Needed: 800 plain guide bushes a year, four to a machine, for the upright slide of a desktop mill. Each runs on a hard-chromed rod of 12 h6 and sits in a reamed 16 mm hole in stainless sheet 2 thick, entered from the outer face. It carries up to 30 N sideways at 12 mm/s, dry, with fine chips about. Two bushes share a rod, 85 apart over the sheets' outer faces, and together should let it tilt as little as possible. On the outer face there is room for 10.8 round the rod's axis and 4 in height; behind the sheet at least 15 is free.

Acetal runs dry on chromed steel and turns well from bar. The load is light: 30 N over about 12 × 12 mm is 0.2 MPa.

Sheet 2 mm thick is too short a seat to hold a bush straight by itself. A flange 21 across and 1.5 thick therefore seats on the outer face, and a standard 16 mm shaft circlip in a 15.2 groove holds it there from behind. Between them the body is 16.04, a light press in the 16 hole. Beyond the groove it is eased to 15.9, so that it passes the hole freely.

The whole bush is 12 long, with a 2 mm wall. Its flange lies outside the sheet, which spreads each pair's bearing length a little further. The press fit closes the bore, so it is reamed after pressing, both bushes of a rod in line, to 12.03. Chamfers of 0.4 lead the rod in.

The model, in CadQuery:

```python
"""Z bush."""

import cadquery as cq

T = 2  # stainless sheet
ROD_D = 16
Z_ROD_D = 12
BUSH_WALL, BUSH_RIM, BUSH_FLANGE_T, BUSH_L = 2, 2.5, 1.5, 10.5
BUSH_PLAY, BUSH_PRESS, BUSH_EASE, BUSH_CHAMFER, CLIP_PLAY = 0.03, 0.04, 0.1, 0.4, 0.1  # the bores are reamed in line after pressing, so this play is the fitted one
BUSH_D, Z_BUSH_D = ROD_D + 2 * BUSH_WALL, Z_ROD_D + 2 * BUSH_WALL
CIRCLIP = {BUSH_D: (19, 1.2, 2.6, 4, 2, 3.6), Z_BUSH_D: (15.2, 1, 2.2, 3.7, 1.7, 3.3)}  # DIN 471: groove, thickness, back, lug, hole, gap
bore = Z_ROD_D

seat = bore + 2 * BUSH_WALL
groove, clip = CIRCLIP[seat][:2]
sleeve = (
    cq.Workplane("XY")
    .circle(seat / 2 + BUSH_RIM)
    .extrude(-BUSH_FLANGE_T)
    .union(cq.Workplane("XY").circle((seat + BUSH_PRESS) / 2).extrude(T))
    .union(cq.Workplane("XY").circle(groove / 2).extrude(BUSH_L))
    .union(  # eased, to pass the reamed hole
        cq.Workplane("XY", origin=(0, 0, T + clip + CLIP_PLAY))
        .circle((seat - BUSH_EASE) / 2)
        .extrude(BUSH_L - T - clip - CLIP_PLAY)
    )
    .faces(">Z")
    .workplane()
    .hole(bore + BUSH_PLAY)
)
sleeve = sleeve.faces(">Z").edges().chamfer(BUSH_CHAMFER)
sleeve = sleeve.faces("<Z").edges(cq.selectors.RadiusNthSelector(0)).chamfer(BUSH_CHAMFER)

result = sleeve
```
